On top of a camera stabiliser's cage, a two-part clamp slides along a pair of rods and steadies the camera by its accessory shoe. I need the knob that closes it.

An M4 screw comes up through the clamp and stands 5 mm out of its flat top when the clamp is shut. It stands out a little less when the clamp is open. The screw cannot turn. The top is 20 mm along the rods and 29 mm across them, with rounded long edges.

The clamp needs about 400 N of pull, set by bare fingers and without tools. The knob should stand out as something to turn. Expect outdoor use in dry weather. Quantity: 3,000 a year.

For 400 N an M4 under a wide foot needs about 0.25 × 400 × 0.004 = 0.4 N m. On a 20 mm knob that is 20 N along the rim at each of two fingers. On smooth anodised metal, with a friction of about 0.4, the fingers must squeeze with 20 / 0.4 = 50 N, which is near the most that many hands can pinch.

The knob is turned from 6061-T6 and is 16 mm high. An 11 mm neck lifts its rim 5 mm above the clamp, so fingertips reach round it without rubbing on the clamp's top.

The thread is blind and 10 mm deep. The screw enters 5 mm, more than its own diameter, and cannot bottom before the clamp is tight. The closed top also keeps the screw's end away from the hand.

The rim has a 1 mm chamfer at the top and 0.6 mm below, and between them a straight knurl of 1 mm pitch, 0.4 mm deep, rolled before anodising. A plain rim is too smooth: an easy pinch of 30 N gives 0.4 × 30 × 0.02 = 0.24 N m, or about 240 N of the 400 N. The knurl's ridges also hold the skin by their flanks, which counts as a friction of about 0.8, so the same pinch gives 0.8 × 30 × 0.02 = 0.48 N m, or about 480 N. The knob is anodised red to mark it as a control, with the thread masked.

The model, in CadQuery:

```python
"""Shoe knob."""

import math

import cadquery as cq

SHOE_KNOB_D = 20
SHOE_KNOB_H = 16


def turned(points):
    """A turned piece from its half section's (diameter, z) points."""
    return (
        cq.Workplane("XZ")
        .polyline([(d / 2, z) for d, z in points])
        .close()
        .revolve(360, (0, 0, 0), (0, 1, 0))
    )


def knurl(d, z, height):
    """Straight grooves, 1 mm apart, that run out in the rim's chamfers."""
    return (
        cq.Workplane("XY", origin=(0, 0, z))
        .polarArray(d / 2, 0, 360, round(3.14 * d))
        .polygon(4, 0.6 * math.sqrt(2))
        .extrude(height)
    )


SHOE_KNOB = [
    (0, SHOE_KNOB_H),
    (SHOE_KNOB_D - 2 * 1, SHOE_KNOB_H),
    (SHOE_KNOB_D, SHOE_KNOB_H - 1),
    (SHOE_KNOB_D, 5 + 0.6),
    (SHOE_KNOB_D - 2 * 0.6, 5),
    (11, 5),
    (11, 0.3),
    (11 - 2 * 0.3, 0),
    (4, 0),
    (4, 10),
    (3.3, 10),
    (3.3, 11.5),
    (0, 12.5),
]

result = turned(SHOE_KNOB).cut(knurl(SHOE_KNOB_D, 5, SHOE_KNOB_H - 5))
```
